- Fixes a drone's skid, a 10 mm laminate tube, to a flat brace above it. Two collars hold each skid.
- Datum: the skid's axis; x points outward, y up towards the brace's screw.
- The brace is 2.5 mm thick, and its inner face stands at x = 0.75.
- One M2.5 x 10 screw comes from outside through the brace at y = 11.5. It should fix both brace and skid.
- The brace's rounded end reaches 3.5 mm round that screw.
- A hard landing puts 26 N on each collar. The skid must not slide when pushed endwise with 50 N.
- Wet grass; 12,000 a year.

One screw has to do two jobs, so the collar is a slit ring with two ears, the near one flat against the brace. The screw passes the brace and the near ear, and is tapped into the far one. Tightening it clamps the brace and closes the ring on the skid.

The bore is 10.05 mm, so the tube slides in freely. The 0.6 mm slit needs to close by only about 0.16 mm at the bore before the ring grips. After that the ears' tips meet and take the rest of the screw's force, which spares the 1.5 mm ring wall. The endwise grip is to be tested.

It is bored and profiled from 6061-T6 flat bar, faced to 7 mm and slit by saw. The near ear is 2.9 mm thick and the tapped one 3.75 mm, about eight turns of thread. Small countersinks in the bore lead the tube in.

The model, in FreeCAD:

```python
"""Skid collar."""

import math

import FreeCAD as App
import Part
from FreeCAD import Vector

M25 = 2.5
M25_CLEAR = 2.7
LEAD_IN = 0.3
BRACE_T = 2.5
COLLAR_SCREW = 11.5
SKID_INSET = 2  # from the skid's axis out to the middle of the brace's thickness
COLLAR_D, COLLAR_BORE, COLLAR_W, COLLAR_EAR, COLLAR_SLIT, COLLAR_TOP = 13, 10.05, 7, 2.9, 0.6, 14.5
COLLAR_EAR_R, COLLAR_BLEND = 0.8, 1.6

COLLAR_FACE = SKID_INSET - BRACE_T / 2


def collar_outline():
    z = -COLLAR_W / 2
    r = COLLAR_D / 2
    ear_r = COLLAR_EAR_R
    bulge = ear_r * (1 - math.sqrt(0.5))

    # the blend touches the ear's face and the outside of the ring
    blend_x = COLLAR_FACE + COLLAR_BLEND
    blend_y = math.sqrt((r + COLLAR_BLEND) ** 2 - blend_x ** 2)
    angle = math.atan2(blend_y, blend_x)

    left_low = Vector(-r, 0, z)
    left_high = Vector(-r, COLLAR_TOP - ear_r, z)
    top_left = Vector(-r + ear_r, COLLAR_TOP, z)
    top_right = Vector(COLLAR_FACE - ear_r, COLLAR_TOP, z)
    right_high = Vector(COLLAR_FACE, COLLAR_TOP - ear_r, z)
    right_low = Vector(COLLAR_FACE, blend_y, z)
    blend_mid = Vector(
        blend_x - COLLAR_BLEND * math.cos(angle / 2),
        blend_y - COLLAR_BLEND * math.sin(angle / 2),
        z,
    )
    ring_start = Vector(r * math.cos(angle), r * math.sin(angle), z)

    curves = [
        Part.LineSegment(left_low, left_high),
        Part.Arc(left_high, Vector(-r + bulge, COLLAR_TOP - bulge, z), top_left),
        Part.LineSegment(top_left, top_right),
        Part.Arc(top_right, Vector(COLLAR_FACE - bulge, COLLAR_TOP - bulge, z), right_high),
        Part.LineSegment(right_high, right_low),
        Part.Arc(right_low, blend_mid, ring_start),
        Part.Arc(ring_start, Vector(0, -r, z), left_low),
    ]
    return Part.Face(Part.Wire([c.toShape() for c in curves]))


collar = collar_outline().extrude(Vector(0, 0, COLLAR_W))

# bore, with a lead-in at each end
bore_r = COLLAR_BORE / 2
collar = collar.cut(Part.makeCylinder(bore_r, COLLAR_W + 2, Vector(0, 0, -COLLAR_W / 2 - 1)))
for side in (1, -1):
    collar = collar.cut(
        Part.makeCone(bore_r + LEAD_IN, bore_r, LEAD_IN, Vector(0, 0, side * COLLAR_W / 2), Vector(0, 0, -side))
    )

# slit
collar = collar.cut(
    Part.makeBox(
        COLLAR_SLIT,
        2 * COLLAR_TOP,
        COLLAR_W + 2,
        Vector(COLLAR_FACE - COLLAR_EAR - COLLAR_SLIT, 0, -COLLAR_W / 2 - 1),
    )
)

# clamping screw: clearance through the near ear, thread in the far one
screw_at = Vector(COLLAR_FACE, COLLAR_SCREW, 0)
collar = collar.cut(Part.makeCylinder(M25 / 2, COLLAR_D, screw_at, Vector(-1, 0, 0)))
collar = collar.cut(Part.makeCylinder(M25_CLEAR / 2, COLLAR_EAR + COLLAR_SLIT / 2, screw_at, Vector(-1, 0, 0)))

result = collar.removeSplitter()
Part.show(result)
```
